Two of these join a short steel rod to the pivots of a ride height sensor's linkage, one at the lever and one at the suspension arm. That makes 200,000 a year.

- Pivot stud: journal 6.5 mm across and 14.4 mm long between a shoulder and a head 9.4 mm across. The part is pushed over the head by hand and then turns on greased lands, 7 mm long in all.
- Rod: 6 mm across, its axis square to the stud's and crossing it 6.1 mm from one end of the journal. It ends 10.6 mm from the stud's axis and has two grooves, 5 mm across and 1.6 mm wide, at 2.8 and 6 mm from its end.
- Up to 30 N, push or pull, along the rod.
- The joint must give a little sideways, since arm and lever do not stay in line.
- Salt, grit, ozone, -40 to +105 °C.

Stretching over a 9.4 mm head and giving sideways both point to rubber. EPDM stands ozone and weather, and silicone grease does not harm it.

The eye is 16.5 mm across and 12 mm wide, with a 6.3 mm bore that grips the journal by 0.2 mm. Its wall of 5.1 mm lets it stretch by half and close again. At 30 N the lands press with 30/(6.5 x 7) = 0.7 MPa. A lip 2.2 mm high on one face fills the rest of the journal, so the rod stays on its line.

A neck with four rounded webs runs out to 19.6 mm and takes in 9 mm of rod. The rubber fills both grooves, whose shoulders see 30/17.3 = 1.7 MPa in a pull. Between rod and bore lie 7.4 mm of rubber alone, and there the joint flexes.

Both ends are moulded and cured on the primed rod in one shot, which keeps their bores parallel. A band and a small nub finish the neck.

CAD program (FreeCAD, mm):

```python
"""Link end."""

import math
import FreeCAD as App
import Part
from FreeCAD import Vector

EYE_D, EYE_W, EYE_GAP = 16.5, 12, 0.1
LIP_D, LIP_H = 11, 2.2  # spacing lip on the eye's far side
NECK_L, BAND_D, BAND_L, WEB_T, NUB_D, NUB_H = 19.6, 9.2, 4, 4.6, 2.2, 2.6
NECK = [(3, 7.5, 5.6, 4.6), (8, 6.6, 5.8, 3.7), (13, 5.3, 5.1, 3.9), (17, 4.4, 4.4, 4.4)]  # sections: x, webs across and along the eye, hollows
ROD_D = 6
ROD_IN, ROD_LEAD, ROD_GROOVES, ROD_GROOVE_D, ROD_GROOVE_W = 9, 0.6, (2.8, 6), 5, 1.6  # the necks are moulded into these grooves
JOURNAL_D, JOURNAL_L, EYE_GRIP = 6.5, EYE_W + LIP_H + 2 * EYE_GAP, 0.2  # the eyes turn on the journals' lands


def along(x, diameter, length):
    """Cylinder along the neck from x."""
    return Part.makeCylinder(diameter / 2, length, Vector(x, 0, -EYE_W / 2), Vector(1, 0, 0))


def circles(shape):
    """The circular edges of a shape."""
    return [edge for edge in shape.Edges if isinstance(edge.Curve, Part.Circle)]


def make_link_rod():
    """The rod's end as it lies in a link end, running out past the neck."""
    start = NECK_L - ROD_IN
    rod = along(start, ROD_D, ROD_IN + 1)
    rod = rod.makeChamfer(ROD_LEAD, [edge for edge in circles(rod) if edge.Curve.Center.x < start + 0.1])
    for at in ROD_GROOVES:
        x = start + at - ROD_GROOVE_W / 2
        groove = along(x, 2 * ROD_D, ROD_GROOVE_W).cut(along(x, ROD_GROOVE_D, ROD_GROOVE_W))
        rod = rod.cut(groove)
    return rod


def neck_section(x, wide, high, valley):
    """A cross of four rounded webs that reach out to wide and high, with hollows between them."""
    points = []
    for angle in range(0, 360, 9):
        cos, sin = math.cos(math.radians(angle)), math.sin(math.radians(angle))
        r = valley + sum((reach - valley) * math.exp(-(2 * reach * off / WEB_T) ** 4) for reach, off in ((wide, sin), (high, cos)))
        points.append(Vector(x, r * cos, r * sin - EYE_W / 2))
    curve = Part.BSplineCurve()
    curve.interpolate(Points=points, PeriodicFlag=True, Parameters=[float(i) for i in range(len(points) + 1)])
    return Part.Wire([curve.toShape()])


def link_end_body():
    """A link end without the rod's room. The eye lies about Z, its face at z = 0; the neck points along X."""
    down = Vector(0, 0, -1)
    eye = Part.makeCylinder(EYE_D / 2, EYE_W, Vector(0, 0, 0), down)
    eye = eye.makeFillet(0.3, circles(eye))
    lip = Part.makeCone(LIP_D / 2, LIP_D / 2 - 0.7, LIP_H, Vector(0, 0, -EYE_W), down)
    neck = Part.makeLoft([neck_section(*sizes) for sizes in NECK], True, False, False, 8)
    band = along(NECK_L - BAND_L, BAND_D, BAND_L)
    band = band.makeFillet(0.8, circles(band))
    nub = Part.makeCylinder(NUB_D / 2, BAND_D / 2 + NUB_H, Vector(NECK_L - BAND_L, 0, -EYE_W / 2), down)
    journal = Part.makeCylinder((JOURNAL_D - EYE_GRIP) / 2, JOURNAL_L, Vector(0, 0, 0), down)
    return eye.fuse(lip).fuse(neck).fuse(band).fuse(nub).cut(journal)


result = link_end_body().cut(make_link_rod()).removeSplitter()
Part.show(result)
```
